Each arm of a small quadcopter ends in a 2.5 mm plate that needs a foot and a bumper; with four arms that is 1,600 a year. Measured from the motor axis, along and across the arm, the plate's end has corners at (-7, 3.2), (-4.2, 7), (0.3, 4.5), (4.6, 6.8) and (10.2, 2.2) mm, rounded by 2, 2.4, 3, 2.2 and 3.5 mm and mirrored about the arm. The motor above has M2 holes through the plate at (±3.2, ±3.2), of which (3.2, 3.2) and (-3.2, -3.2) must clamp bare plate with heads 3.5 mm across, while the other two are free from below; all four have low heads, 1.1 mm high. A landing brings 60 N, screw heads elsewhere hang 1.3 mm under the plate and must stay off the ground, and the workshop can't print flexible material.

A foot that is hit daily should be soft and tough, so it is TPU. Flexible printing isn't available, and 1,600 a year justify a small injection mould.

From 3.6 mm outboard of the motor axis the foot is 1.8 mm thick under the plate, which keeps the 1.3 mm heads 0.5 mm off the ground. Landing flat, it spreads 60 N over about 82 mm², or 0.7 MPa. A 1 mm wall follows the plate's end with 0.3 mm of play, and a 1 mm lip hooks over the tip, so the guard slides on from outside.

A thin sole, 0.8 mm, runs back under the motor. Two 3.9 mm holes let the clamping screws bear on bare plate, so nothing soft lies in the motor's joint. The other two screws hold the sole, and the foot is cut back where it would meet a screw head. With the sole above them, these two heads reach 1.9 mm under the plate, 0.1 mm past the foot, so they must be tightened until they squeeze the sole by 0.2 mm; they then end 0.1 mm off the ground. Heads 1.3 mm high would still stand 0.1 mm past the foot, so only the low ones will do here. The outside has 1 degree of draft, and the soft lip strips off its core.

The part in FreeCAD (millimetres):

```python
"""Motor guard. x points outward along the arm. The arm's end slides in under the lip."""

import math
import FreeCAD as App
import Part
from FreeCAD import Vector

DRAFT = 1
GUARD_FLOOR = 1.8
BOTTOM_T = 2.5
DECK = GUARD_FLOOR + BOTTOM_T
ARM_W = 6.4
MOTOR_PCD = 9
ARM_END = [(-7, ARM_W / 2, 2), (-4.2, 7, 2.4), (0.3, 4.5, 3), (4.6, 6.8, 2.2), (10.2, 2.2, 3.5)]  # along and across the arm
GUARD_PLAY, GUARD_WALL, GUARD_H = 0.3, 1, 4.8
GUARD_WALL_FROM, GUARD_FLOOR_FROM = 3.6, -6.4
LIP_FROM, LIP_GAP, LIP_T = 9, 0.3, 1
SOLE_T = 0.8  # under the motor; the foot beyond it has the floor's full height
GUARD_HOLE_D = 2.2
GUARD_BORE_D = 3.9
GUARD_RELIEF_D = 3.4


def turned(x, y, angle):
    c, s = math.cos(math.radians(angle)), math.sin(math.radians(angle))
    return x * c - y * s, x * s + y * c


def both_sides(half):
    """The corners of a half outline, followed by their mirror images."""
    return half + [(x, -y, r) for x, y, r in reversed(half) if y]


def rounded(corners):
    """The bends of a clockwise polygon whose corners each have their own radius.

    A bend is its centre, its radius (negative in a hollow) and the outward normals at its ends.
    """
    bends = []
    for before, (x, y, r), after in zip(corners[-1:] + corners, corners, corners[1:] + corners[:1]):
        corner = Vector(x, y, 0)
        back, on = ((Vector(p[0], p[1], 0) - corner).normalize() for p in (before, after))
        half = back.getAngle(on) / 2
        reach = r / math.tan(half)
        centre = corner + (back + on).normalize() * (r / math.sin(half))
        radius = r if back.cross(on).z > 0 else -r
        start, end = ((corner + d * reach - centre) * (1 / radius) for d in (back, on))
        bends.append((centre, radius, start, end))
    return bends


def outline(bends, play, z):
    """A wire at height z that runs around the bends at a distance."""
    arcs = []
    for centre, radius, start, end in bends:
        normals = (start, (start + end).normalize(), end)
        arcs.append([centre + n * (radius + play) + Vector(0, 0, z) for n in normals])
    edges = []
    for arc, following in zip(arcs, arcs[1:] + arcs[:1]):
        edges.append(Part.Arc(*arc).toShape())
        if (following[0] - arc[2]).Length > 1e-6:
            edges.append(Part.LineSegment(arc[2], following[0]).toShape())
    return Part.Wire(edges)


def room(z, height):
    """The space for the arm's end, with its play."""
    return Part.Face(outline(arm_end, GUARD_PLAY, z)).extrude(Vector(0, 0, height))


MOTOR_HOLES = [turned(MOTOR_PCD / 2, 0, 45 + 90 * k) for k in range(4)]
ARM_SEATS, SOLE_SEATS = MOTOR_HOLES[0::2], MOTOR_HOLES[1::2]

arm_end = rounded(both_sides([(2 * ARM_END[0][0], ARM_W / 2, 1)] + ARM_END))

# The foot starts within the shoulder's bend, with a small rounding at either side
foot_play = GUARD_PLAY + GUARD_WALL
shoulder, nose = arm_end[4:6]
centre, radius, _, shoulder_end = shoulder
end_r = GUARD_WALL / 2
end_x = GUARD_WALL_FROM + end_r
end_y = centre.y + math.sqrt((radius + foot_play - end_r) ** 2 - (end_x - centre.x) ** 2)
end_centre = Vector(end_x, end_y, 0)
joint = (end_centre - centre).normalize()
foot = [
    (end_centre, end_r - foot_play, Vector(-1, 0, 0), joint),
    (centre, radius, joint, shoulder_end),
    nose,
]
foot += [
    (Vector(c.x, -c.y, 0), r, Vector(end.x, -end.y, 0), Vector(start.x, -start.y, 0))
    for c, r, start, end in reversed(foot)
]

foot_h = DECK + LIP_GAP + LIP_T
foot_draft = foot_h * math.tan(math.radians(DRAFT))
guard = Part.makeLoft([outline(foot, foot_play, 0), outline(foot, foot_play - foot_draft, foot_h)], True, True)

# Lower the walls behind the lip and make room for the arm
guard = guard.cut(Part.makeBox(2 * LIP_FROM, 4 * ARM_W, LIP_T, Vector(-LIP_FROM, -2 * ARM_W, GUARD_H)))
guard = guard.cut(room(GUARD_FLOOR, BOTTOM_T + LIP_GAP))
behind_lip = Part.makeBox(30, 4 * ARM_W, 10, Vector(LIP_FROM - 30, -2 * ARM_W, 0))
guard = guard.cut(room(GUARD_FLOOR, GUARD_H).common(behind_lip)).removeSplitter()

lip_top = max(guard.Faces, key=lambda f: f.CenterOfMass.z)
guard = guard.makeChamfer(0.3, lip_top.Edges)

# Sole under the motor
sole_range = Part.makeBox(30, 4 * ARM_W, 10, Vector(GUARD_FLOOR_FROM, -2 * ARM_W, 0))
sole = room(GUARD_FLOOR - SOLE_T, SOLE_T).common(sole_range)
guard = guard.fuse(sole).removeSplitter()

holes = [Part.makeCylinder(GUARD_RELIEF_D / 2, DECK)]
for x, y in ARM_SEATS:
    holes.append(Part.makeCylinder(GUARD_BORE_D / 2, GUARD_FLOOR, Vector(x, y, 0)))
for x, y in SOLE_SEATS:
    holes.append(Part.makeCylinder(GUARD_HOLE_D / 2, GUARD_FLOOR, Vector(x, y, 0)))
    holes.append(Part.makeCylinder(GUARD_BORE_D / 2, GUARD_FLOOR - SOLE_T, Vector(x, y, 0)))
for hole in holes:
    guard = guard.cut(hole)

result = guard.removeSplitter()
Part.show(result)
```
